This block holds a ball screw's thrust bearings between a belt case and a barrel. Distances run forward from the case's front face, on the screw's axis. Right is as seen from the front, and angles run anticlockwise from it.

- Case: a plate 8 thick with a 42 mm bore and a 3.1 mm dowel hole 25.5 below the axis. Four M6 screws on a 46.5 mm square pass from it through your part into the barrel.
- Barrel: 60 mm square, its end at 30, with a 51 mm register 4.5 deep. A gasket 1 mm thick, 55.5 across, has ears 11.2 wide reaching 30 mm out at 62° and 242°, over two keyways in the barrel's bore, 8.2 wide and reaching 28.5 out. Squeeze it by a fifth.
- Two bearings, 12 x 32 x 10, rear face at 2. A clamping ring (the program's gland), 47.8 across, starts at 22 and takes six M3 screws on a 39 mm circle. A notch in its rear face, 3 wide and 1 deep, runs inward from 21.5 mm off the axis on the right, midway between two screws, and crosses the bearing's outer ring.
- A 16 x 26 x 7 shaft seal runs on a sleeve that extends from 2 back to -9.
- An M6 grease nipple on the right must feed the front of the bearings.

Thrust is 5 kN both ways, and about 14 kN in a rare crash. Make 500 a year.

The bearings, seal and barrel must share one axis, so I step every bore down from the front: 48 for the clamping ring, 32 for the bearings, 26 for the seal, 20 at the lip behind it. Those bores and the front spigot are then milled in one set-up. The material is 6061, black anodised with the seats masked.

Rearward thrust lands on the shoulder between 26.6 and about 31.4 mm, inside the chamfers: 5 kN on 219 mm² is 23 MPa, and a crash about 64.

The rear spigot is 7.5 long, so it stays inside the 8 mm plate. The front spigot is 4 long in a 4.5 register, so the flat faces meet. The gasket's pocket is 0.8 deep for a 1 mm sheet, with 0.5 mm or more outside it to bulge into.

The recess floor stops 0.8 short of the bearings' front face, so the ring clamps them and not the block. Grease goes from the nipple through a 3 mm hole, 20 mm off the axis, into that gap, and through the clamping ring's notch over the outer ring into the bearings.

The part in CadQuery (millimetres):

```python
"""Bearing block."""

import math
import cadquery as cq

PITCH = {3: 0.5, 4: 0.7, 5: 0.8, 6: 1}
CLEARANCE = {3: 3.4, 4: 4.5, 5: 5.5, 6: 6.6}
EDGE, LEAD_IN, SLIP = 0.3, 0.5, 0.04  # broken edge; chamfer of a seat; what a spigot is under its bore
DRILL_POINT = 118
DOWEL_D = 3
DOWEL_TIGHT = 2.97
DOWEL_HOLE = 5.5
DOWEL_DRILL = 6.3
BLOCK_DOWEL = (0, -25.5)
SQUARE = 60
SQUARE_R = 6.5
TIE_SQUARE = 46.5
TIE = 6
KEYWAY_W = 8.2
KEYWAY_TOP = 28.5
KEYWAY_TURN = 62
SEAT_D = 51
SPIGOT_L = 4
GASKET_D = 55.5
GASKET_BORE = 51.4
GASKET_LAP = 1.5
GASKET_R = 2
GASKET_POCKET, GASKET_ROOM = 0.8, 0.5  # squeezed by a fifth when the metal faces meet; room to bulge, twice as much round the ring
BLOCK_L, NIPPLE_AT, NIPPLE_THREAD, NIPPLE_DEPTH = 30, 16, 6, 7
BLOCK_SPIGOT_D, BLOCK_SPIGOT_L = 42, 7.5
GREASE_WAY_D, GREASE_WAY_X = 3, 20  # from the nipple forward to the gland's gap, and through the gland's notch into the bearings
BEARING_D = 32
BEARING_W = 10
SEAL_D = 26
SEAL_W = 7
SEAL_LIP_D = 20
SEAL_LIP_T = 1.5
GLAND_SCREW = 3
GLAND_SCREW_COUNT = 6
GLAND_PCD = 39
GLAND_TAP = 9
GLAND_D = 48
GLAND_GAP = 0.8  # the gland bears on the outer rings alone, also when both are 0.25 narrow
SEAL_AT = SEAL_LIP_T - BLOCK_SPIGOT_L
BEARINGS_AT = SEAL_AT + SEAL_W + 1
GLAND_AT = BEARINGS_AT + 2 * BEARING_W
RECESS_AT = GLAND_AT - GLAND_GAP
BLOCK_END = BLOCK_L + SPIGOT_L


def outline(outside):
    """Corners (diameter, z) of a turned piece's half section, from its outside, with z rising. A third number chamfers that corner."""
    ring = [*outside, (0, outside[-1][1]), (0, outside[0][1])]
    corners = []
    for before, here, after in zip(ring[-1:] + ring, ring, ring[1:] + ring[:1]):
        if len(here) == 2:
            corners.append(here)
            continue
        for other in (before, after):
            run = math.hypot((other[0] - here[0]) / 2, other[1] - here[1])
            corners.append((here[0] + (other[0] - here[0]) * here[2] / run, here[1] + (other[1] - here[1]) * here[2] / run))
    return corners


def turned(corners):
    """A solid of revolution about Z, from the corners (diameter, z) of its half section."""
    return cq.Workplane("XZ").polyline([(d / 2, z) for d, z in corners]).close().revolve(360, (0, 0, 0), (0, 1, 0))


def point_length(diameter):
    return diameter / 2 / math.tan(math.radians(DRILL_POINT / 2))


def tap_drill(thread):
    return round(thread - PITCH[thread], 1)


def drilled_depth(thread, depth):
    return depth + 3 * PITCH[thread]


def blind_hole(diameter, depth, drill, drilled):
    """A tapped or reamed hole that goes down from z = 0, with what its drill leaves under it."""
    steps = [(0, 0), (diameter, 0), (diameter, depth), (drill, depth), (drill, drilled), (0, drilled + point_length(drill))]
    return turned([(d, -z) for d, z in dict.fromkeys(steps)])


def tapped_hole(thread, depth):
    return blind_hole(thread, depth, tap_drill(thread), drilled_depth(thread, depth))


def dowel_seat():
    return blind_hole(DOWEL_TIGHT, DOWEL_HOLE, DOWEL_D - 0.2, DOWEL_DRILL)


def gasket_pocket(room):
    """The pocket for a ring with an ear over each keyway, with room around it."""
    lap = GASKET_LAP + room
    face = cq.Workplane("XY", origin=(0, 0, BLOCK_L))
    ears = (
        face.rect(2 * (KEYWAY_TOP + lap), KEYWAY_W + 2 * lap)
        .extrude(-GASKET_POCKET)
        .edges("|Z")
        .fillet(GASKET_R + room)
        .rotate((0, 0, 0), (0, 0, 1), KEYWAY_TURN)
    )
    ring = face.circle(GASKET_D / 2 + 2 * room).extrude(-GASKET_POCKET)
    bore = face.circle(GASKET_BORE / 2).extrude(-GASKET_POCKET)
    return ring.union(ears).cut(bore)


BLOCK_INSIDE = [(SEAL_LIP_D, -BLOCK_SPIGOT_L), (SEAL_LIP_D, SEAL_AT), (SEAL_D, SEAL_AT), (SEAL_D, BEARINGS_AT, EDGE), (BEARING_D, BEARINGS_AT),
                (BEARING_D, RECESS_AT, LEAD_IN), (GLAND_D, RECESS_AT), (GLAND_D, BLOCK_END - EDGE), (GLAND_D + 2 * EDGE, BLOCK_END)]

gland_screws = (
    cq.Workplane("XY", origin=(0, 0, RECESS_AT))
    .polarArray(GLAND_PCD / 2, 180 / GLAND_SCREW_COUNT, 360, GLAND_SCREW_COUNT)
    .eachpoint(tapped_hole(GLAND_SCREW, GLAND_TAP).val(), useLocalCoordinates=True)
)
dowel = dowel_seat().rotate((0, 0, 0), (1, 0, 0), 180).translate((*BLOCK_DOWEL, 0))
nipple = tapped_hole(NIPPLE_THREAD, NIPPLE_DEPTH).rotate((0, 0, 0), (0, 1, 0), 90).translate((SQUARE / 2, 0, NIPPLE_AT))
grease_way = blind_hole(GREASE_WAY_D, RECESS_AT - NIPPLE_AT, GREASE_WAY_D, RECESS_AT - NIPPLE_AT).translate((GREASE_WAY_X, 0, RECESS_AT))

block = (
    cq.Workplane("XY")
    .rect(SQUARE, SQUARE)
    .extrude(BLOCK_L)
    .edges("|Z")
    .fillet(SQUARE_R)
    .faces("|Z")
    .edges()
    .chamfer(EDGE)
    .union(turned(outline([(BLOCK_SPIGOT_D - SLIP, -BLOCK_SPIGOT_L, LEAD_IN), (BLOCK_SPIGOT_D - SLIP, 0)])))
    .union(turned(outline([(SEAT_D - SLIP, BLOCK_L), (SEAT_D - SLIP, BLOCK_END, LEAD_IN)])))
    .cut(turned(outline(BLOCK_INSIDE)))
    .cut(gasket_pocket(GASKET_ROOM))
    .copyWorkplane(cq.Workplane("XY", origin=(0, 0, BLOCK_L)))
    .rarray(TIE_SQUARE, TIE_SQUARE, 2, 2)
    .hole(CLEARANCE[TIE])
    .cut(gland_screws)
    .cut(dowel)
    .cut(nipple)
    .cut(grease_way)
)

result = block
```
